- In a small robot arm, a fork joins two servos. This is the fork's removable cheek.
- Datum: the lift axis is y, the pitch axis is x, crossing at the origin.
- Pitch servo's output disc: 11 mm, 3 mm thick, x −22.2 to −19.2, with flats at y = ±4. It must sit without play.
- Lift servo's output disc: 11 mm, y −13.5 to −16.5, flats at x = ±4, M2 thread in its centre.
- Fork body: its flat face is at y = −3.7, with two 1.7 mm pilot holes at x = −16.3, z = ±6. A cable lies in its open slot at z = 10.8.
- The upper arm, 26 mm wide, turns between the cheeks.
- The shoulder ends at x = −23.1, with a round recess in that end, 14.8 mm in radius and 2.5 mm deep, in which the pitch servo's case stands out to x = −24.7. A cable coils there, between radii 7.5 and 14.8 mm.
- Stay within 22 mm of the pitch axis.
- Torque: 0.3 N m peak on each axis.
- 300 a year.

Play at the pitch disc would show as a wobbling hand, so this cheek squeezes the disc. Its flat face lies at y = −4, on the disc's flat, while the fork body starts at −3.7. The 0.3 mm gap never closes, so two 2.2 × 19 mm screws draw the clamp onto the metal.

The flat is about 7.5 mm long, so 0.3 N m acts as a couple of roughly 60 N on a 5 mm arm. Spread over half the flat, that peaks near 10 MPa, which nylon bears.

The outer part is a cheek from y = −13.5 to −20, which leaves the upper arm 0.5 mm. A pocket with flats keys the lift disc, and 1.5 mm of material stays under its M2 screw head.

Behind, a groove 3.5 mm deep gives the coil room, and the flat face closes the cable's slot. Round outside, pocketed and grooved from several directions, it is printed in nylon powder.

CAD program (FreeCAD, mm):

```python
"""Fork clamp."""

import math

import FreeCAD as App
import Part
from FreeCAD import Vector

SIDES = (1, -1)  # signs along z
CLEARANCE = {2: 2.4, 3: 3.4, 4: 4.5, 5: 5.5, 6: 6.6}  # ISO 273 medium
SHOULDER_R = 20
ARM_SERVO = dict(nose=6, tail=17, width=12, height=22, horn=11, flats=8, shaft=5)
HORN_GAP, HORN_T = 2.5, 3
FORK_SCREW = (-16.3, -15, 6)  # seats of the cross screws
COIL_ROOM_R = (7.5, 14.8)
COIL_GROOVE = 3.5
PITCH_X = 20
LIFT_X = 55.7
UPPER_W = 26
FORK_GAP = UPPER_W + 1


def rod(d, start, end):
    """A cylinder between two points."""
    way = Vector(*end) - Vector(*start)
    return Part.makeCylinder(d / 2, way.Length, Vector(*start), way)


def brick(x, y, z):
    """A box over three spans."""
    low, high = zip(*map(sorted, (x, y, z)))
    return Part.makeBox(*(b - a for a, b in zip(low, high)), Vector(*low))


def both(half):
    return -half, half


SHOULDER_END = PITCH_X + ARM_SERVO["height"] / 2 + 1.6
HORN_FACE = ARM_SERVO["height"] / 2 + HORN_GAP  # inner face of a horn, from the servo's middle
HORN_SCREW = HORN_FACE + HORN_T + 1.5
PITCH_HORN, FORK_BACK = PITCH_X + HORN_FACE - LIFT_X, SHOULDER_END + 0.6 - LIFT_X


def horn_pocket():
    """Room for a horn: round, with two flats that carry the torque."""
    play, before = 0.1, 0.5
    start, end = -HORN_FACE + before, -HORN_FACE - HORN_T
    disc = rod(ARM_SERVO["horn"] + 2 * play, (0, start, 0), (0, end, 0))
    flats = brick(both(ARM_SERVO["flats"] / 2 + play), (start + 1, end - 1), both(ARM_SERVO["horn"]))
    return disc.common(flats)


def ball_back():
    """The ball's flatter half, from the lift axis to the pitch horn."""
    back, r, (hub, rim) = FORK_BACK, SHOULDER_R, COIL_ROOM_R
    points = [(0, r), (0, 0), (PITCH_HORN - 2, 0), (PITCH_HORN - 2, hub), (back + COIL_GROOVE, hub),
              (back + COIL_GROOVE, rim), (back, rim), (back, r - 3.5), (back + 1.5, r - 2)]
    points = [Vector(x, y, 0) for x, y in points]
    top, tail = points[0], points[-1]

    # the flat arc leaves the top of the ball along -x
    run, drop = top.x - tail.x, top.y - tail.y
    arc_r = (run ** 2 + drop ** 2) / (2 * drop)
    half = math.asin(run / arc_r) / 2
    middle = Vector(-arc_r * math.sin(half), r - arc_r * (1 - math.cos(half)), 0)

    edges = [Part.LineSegment(a, b).toShape() for a, b in zip(points, points[1:])]
    edges.append(Part.Arc(tail, middle, top).toShape())
    return Part.Face(Part.Wire(edges)).revolve(Vector(0, 0, 0), Vector(1, 0, 0), 360)


# the clamp is the part of the ball beyond the pitch horn's flat
r = SHOULDER_R
plane_y = -ARM_SERVO["flats"] / 2
screw_head = rod(4.8, (0, -HORN_SCREW, 0), (0, -30, 0))

back = ball_back().common(brick(both(30), (-r - 5, plane_y), both(30)))
back = back.cut(brick((-FORK_GAP / 2, r + 1), both(FORK_GAP / 2), both(r + 1)))
back = back.cut(screw_head)

front = Part.makeSphere(r).cut(screw_head)
front = front.common(brick((0, r + 1), (-r - 1, -FORK_GAP / 2), both(r + 1)))

clamp = back.fuse(front).removeSplitter()

# the keyed pocket and the central screw of the lift horn
cuts = [horn_pocket(), rod(CLEARANCE[2], (0, 0, 0), (0, -HORN_SCREW - 0.5, 0))]

# two cross screws draw the clamp onto the horn's flats
for s in SIDES:
    x, y, z = FORK_SCREW[0], FORK_SCREW[1], s * FORK_SCREW[2]
    cuts.append(rod(4.8, (x, y, z), (x, y - r, z)))
    cuts.append(rod(2.5, (x, y - 1, z), (x, plane_y + 1, z)))

for tool in cuts:
    clamp = clamp.cut(tool)

result = clamp.removeSplitter()
Part.show(result)
```
